This part closes the rod end of a hydraulic cylinder that balances a robot's arm, and joins it to two gas accumulators. Oil at 215 to 270 bar pulls the 40 mm rod inward. The barrel, bore 70 and outside 90 mm, is welded on. From the other side comes a gland with a plug 74 mm across and 24 mm long.

The accumulators are 132 mm across, with M20 × 1.5 studs 20 mm long. They lie back along the barrel, with their axes 152 mm above the cylinder's and 70 mm to each side, where a strap holds their far ends. This strap is 4 mm thick, and two M6 × 16 screws, 20 mm apart, hold it on top of the block, 12 mm from the gland's face. A pressure gauge and a filling valve, both M10 × 1, must be reached from one side, and trapped air must be let out. Make 300 a year.

One block replaces all piping between cylinder and accumulators. Seen along the cylinder it is a T: a stem round the bore and a bar 208 mm wide for the accumulators. Cast steel gives this shape, welds to the barrel and stands the pressure. The block is 60 mm thick and narrows by 1° so that it leaves the sand.

The barrel enters a socket 16 mm deep. Between its end and the gland stays an oil chamber 20 mm long. A 14 mm riser drops into this from the top, and meets cross drillings of 14 mm that reach both accumulators. M16 plugs close their outer ends. Opposite each accumulator is an M10 bleed hole.

Every port has a milled face, sunk 2 mm, for its sealing ring. In the cast sides, which the draft sets back, it is 1.2 to 1.7 mm deep.

Oil pushes the gland out with 27 × π/4 × (74² − 40²) = 82 kN. Eight M8 threads on a 90 mm circle share this, at 10 kN each.

CAD program (CadQuery, mm):

```python
"""Cylinder head. x runs along the cylinder's axis, from the pivot at its other end toward the gland, so the block lies from 462 to 522; z points up, to the accumulators."""

import math
import cadquery as cq

PITCH = {3: 0.5, 4: 0.7, 5: 0.8, 6: 1, 8: 1.25, 10: 1.5, 12: 1.75, 16: 2, 20: 2.5, 24: 3}  # ISO 261
FINE_PITCH = {10: 1, 12: 1.5, 16: 1.5, 20: 1.5, 24: 1.5}  # of plugs, oil fittings and cable glands
STOCK = 3
LEAD = 1


def polar(r, angle):
    return r * math.cos(math.radians(angle)), r * math.sin(math.radians(angle))


def circle_of(count, d, start=0):
    return [polar(d / 2, start + 360 * k / count) for k in range(count)]


MIDDLE = [(0, 0)]
BARREL_D = 90
BARREL_TO = 462
BLOCK_T = 60
BLOCK_TO = BARREL_TO + BLOCK_T
BLOCK_TOP, BLOCK_SIDE, BLOCK_WING, PORT_X = 188, 54, 104, 490
HEAD_BLOCK = [(-54, -56), (54, -56), (54, 92), (104, 116), (104, BLOCK_TOP + STOCK), (-104, BLOCK_TOP + STOCK), (-104, 116), (-54, 92)]  # y, z
BLOCK_R = 14
VESSEL_APART = 70
VESSEL_UP = 152
GLAND_BORE = 74
BARREL_SOCKET = 16
GAUGE_Z = 16
VALVE_Z = 70
PORT_SINK = 2


def holes(plane, origin, points, d, depth, pitch=0, face=0):
    """Drilled holes that go down from a plane; a pitch makes them tapped, a face puts a spot face of that diameter above them."""
    core, deep = d - pitch, depth + 2 * pitch
    point = core / 2 / math.tan(math.radians(59))
    mouth = [(0, PORT_SINK), (face / 2, PORT_SINK), (face / 2, 0)] if face else [(0, 0)]
    below = [(core / 2, -depth), (core / 2, -deep)] if pitch else []
    half = [*mouth, (d / 2, 0), (d / 2, -depth), *below, (0, -deep - point)]
    tool = cq.Workplane("XZ").polyline(half).close().revolve(360, (0, 0, 0), (0, 1, 0)).val()
    return cq.Workplane(plane, origin=origin).pushPoints(points).eachpoint(lambda loc: tool.moved(loc), True)


# A casting that narrows away from its joint, with stock on both faces
section = cq.Sketch().polygon(HEAD_BLOCK + HEAD_BLOCK[:1]).vertices().fillet(BLOCK_R)
head = (
    cq.Workplane("YZ", origin=(BARREL_TO - STOCK, 0, 0))
    .placeSketch(section)
    .extrude(BLOCK_T + 2 * STOCK, taper=1)
)

# Both faces and the top, machined flat
head = head.intersect(
    cq.Workplane("XY", origin=(BARREL_TO, 0, BLOCK_TOP - 400))
    .box(BLOCK_T, 300, 400, centered=(False, True, False))
)

# Barrel seat and gland seat
socket_r, gland_r = (BARREL_D + 0.1) / 2, GLAND_BORE / 2
head = head.cut(
    cq.Workplane("XY")
    .polyline([
        (BARREL_TO, 0),
        (BARREL_TO, socket_r),
        (BARREL_TO + BARREL_SOCKET, socket_r),
        (BARREL_TO + BARREL_SOCKET, gland_r),
        (BLOCK_TO - LEAD, gland_r),
        (BLOCK_TO, gland_r + LEAD),
        (BLOCK_TO, 0),
    ])
    .close()
    .revolve(360, (0, 0, 0), (1, 0, 0))
)
head = head.cut(holes("YZ", (BLOCK_TO, 0, 0), circle_of(8, 90, 22.5), 8, 16 + 2 * PITCH[8], PITCH[8]))

# Ports: fine threads below spot faces, DIN 3852-1
VESSEL_POINTS = [(-VESSEL_APART, 0), (VESSEL_APART, 0)]
ports = [
    holes("YZ", (BLOCK_TO - PORT_SINK, 0, VESSEL_UP), VESSEL_POINTS, 10, 12, FINE_PITCH[10], 24),  # bleeders
    holes("ZY", (BARREL_TO + PORT_SINK, 0, VESSEL_UP), [(0, -VESSEL_APART), (0, VESSEL_APART)], 20, 23, FINE_PITCH[20], 56),  # vessels
    holes("XY", (PORT_X, 0, BLOCK_TOP - PORT_SINK), MIDDLE, 16, 16, FINE_PITCH[16], 24),  # riser
    holes("XZ", (PORT_X, -BLOCK_WING + PORT_SINK, VESSEL_UP), MIDDLE, 16, 16, FINE_PITCH[16], 24),  # near side
    holes("ZX", (PORT_X, BLOCK_WING - PORT_SINK, VESSEL_UP), MIDDLE, 16, 16, FINE_PITCH[16], 24),  # far side
    holes("XZ", (PORT_X, -BLOCK_SIDE + PORT_SINK, VALVE_Z), MIDDLE, 10, 12, FINE_PITCH[10], 28),  # filler
    holes("XZ", (PORT_X - 3, -BLOCK_SIDE + PORT_SINK, GAUGE_Z), MIDDLE, 10, 12, FINE_PITCH[10], 24),  # gauge
]
for port in ports:
    head = head.cut(port)

# Oil ways: bleeders, riser, cross way, filler and gauge
oil_ways = [
    holes("YZ", (BLOCK_TO, 0, VESSEL_UP), VESSEL_POINTS, 8.5, BLOCK_T),
    holes("XY", (PORT_X, 0, BLOCK_TOP), MIDDLE, 14, BLOCK_TOP - 32),
    cq.Workplane("XZ", origin=(PORT_X, BLOCK_WING, VESSEL_UP)).circle(14 / 2).extrude(2 * BLOCK_WING),
    holes("XZ", (PORT_X, -BLOCK_SIDE, VALVE_Z), MIDDLE, 8.5, BLOCK_SIDE + 6),
    holes("XZ", (PORT_X - 3, -BLOCK_SIDE, GAUGE_Z), MIDDLE, 8.5, 28),
]
for way in oil_ways:
    head = head.cut(way)

# Threads for the guard's screws
head = head.cut(holes("XY", (BLOCK_TO - 12, 0, BLOCK_TOP), [(0, -10), (0, 10)], 6, 12 + 2 * PITCH[6], PITCH[6]))

result = head
```
